The control box of a welding positioner needs a removable cover for its top and left side. Origin: bottom of the front panel, at mid-width; y runs to the rear, z up.

The chassis supplies panel, back, floor and right wall. Its top lip is at z 232.8, its left lips at x -58.8; the right wall's outside is at x 60 and the back's at y 255. It is drilled for 3.5 mm tapping screws: on top at x 49, y 25 and 228; at the left at y 11 and 244, z 24 and 200.

A carrying handle with M5 inserts 112 mm apart sits on top, centred at y 125. The whole box weighs under 5 kg. An earth wire ends on an M4 stud in the left wall at y 215, z 120.

The electronics give off some heat. Spatter falls from above, and the panel's switches should have a little shelter. 400 a year.

Top and left wall can be one sheet with one fold, so that is the whole cover: 1.2 mm DC01, laser-cut, folded once and powder-coated. When it comes off, two sides of the box are open for wiring.

It is 120 mm wide and 234 high, and lies on the outside of the chassis lips. At 260 mm long it ends flush with the back and stands 5 mm out over the panel as a small visor.

Six 4 mm holes take the tapping screws. Two 5.5 mm holes, 112 apart, take the handle. With under 5 kg to lift, each handle screw carries about 25 N.

For cooling, the left wall has twelve slots of 45 x 3 mm, half of them low and half high, so warm air rises out and cool air follows. The top has no vents, so spatter can't drop through. A 4 mm hole holds the pressed-in earth stud. The hole and a 12 mm spot round it on the inside are masked before powder-coating, so the earth wire's tag sits on bare steel.

The part in FreeCAD (millimetres):

```python
"""Box cover. Top and left wall; it stands out over the panel as a visor."""

import FreeCAD as App
import Part
from FreeCAD import Vector

CLEAR = {3: 3.4, 4: 4.5, 5: 5.5, 6: 6.6, 8: 9, 10: 11}  # ISO 273 medium
BOX_W = 120
BOX_L = 255
BOX_H = 234
VISOR = 5
SHEET = 1.2
TOP_SCREWS = [(49, 25), (49, 228)]
SIDE_SCREWS = [(y, z) for z in (200, 24) for y in (11, BOX_L - 11)]  # y, z
GRIP_AT = 125
GRIP_SPAN = 112
COVER_EARTH = (215, 120)
TAPPING_CLEAR = 4


def bent(points, t, r, length):
    """Sheet along y whose outer face runs anticlockwise through square corners."""
    way = [(b - a).normalize() for a, b in zip(points, points[1:])]
    left = [Vector(-w.z, 0, w.x) * t for w in way]
    inner = [p + a + b for p, a, b in zip(points, [Vector(), *left], [*left, Vector()])]
    face = Part.Face(Part.makePolygon([*points, *inner[::-1], points[0]]))
    sheet = face.extrude(Vector(0, length, 0))
    for line, radius in ((points, r + t), (inner, r)):
        middles = [p + Vector(0, length / 2, 0) for p in line[1:-1]]
        edges = [e for e in sheet.Edges if any(e.CenterOfMass.distanceToPoint(m) < 0.001 for m in middles)]
        sheet = sheet.makeFillet(radius, edges)
    return sheet


def slot(x, y, z, length, width, depth):
    """Slot along y, cut towards +x."""
    r = width / 2
    a = length / 2 - r
    outline = Part.Wire([
        Part.LineSegment(Vector(x, y - a, z - r), Vector(x, y + a, z - r)).toShape(),
        Part.Arc(Vector(x, y + a, z - r), Vector(x, y + a + r, z), Vector(x, y + a, z + r)).toShape(),
        Part.LineSegment(Vector(x, y + a, z + r), Vector(x, y - a, z + r)).toShape(),
        Part.Arc(Vector(x, y - a, z + r), Vector(x, y - a - r, z), Vector(x, y - a, z - r)).toShape(),
    ])
    return Part.Face(outline).extrude(Vector(depth, 0, 0))


BOX_RIGHT = BOX_W / 2
GRIP_SCREWS = [(0, GRIP_AT + s * GRIP_SPAN / 2) for s in (-1, 1)]
BOX_VENTS = [(y, z) for y in (110, 170) for z in (50, 60, 70, 180, 190, 200)]  # left wall

corners = [(BOX_RIGHT, BOX_H), (-BOX_RIGHT, BOX_H), (-BOX_RIGHT, 0)]
cover = bent([Vector(x, -VISOR, z) for x, z in corners], SHEET, SHEET, BOX_L + VISOR)

# the cutters stand out of the sheet on both sides
depth = 3 * SHEET
top = BOX_H - 2 * SHEET
side = -BOX_RIGHT - SHEET

cuts = [Part.makeCylinder(TAPPING_CLEAR / 2, depth, Vector(x, y, top)) for x, y in TOP_SCREWS]
cuts += [Part.makeCylinder(CLEAR[5] / 2, depth, Vector(x, y, top)) for x, y in GRIP_SCREWS]
cuts += [Part.makeCylinder(TAPPING_CLEAR / 2, depth, Vector(side, y, z), Vector(1, 0, 0)) for y, z in SIDE_SCREWS]
cuts += [slot(side, y, z, 45, 3, depth) for y, z in BOX_VENTS]
cuts.append(Part.makeCylinder(4 / 2, depth, Vector(side, *COVER_EARTH), Vector(1, 0, 0)))

result = cover.cut(Part.makeCompound(cuts))
Part.show(result)
```
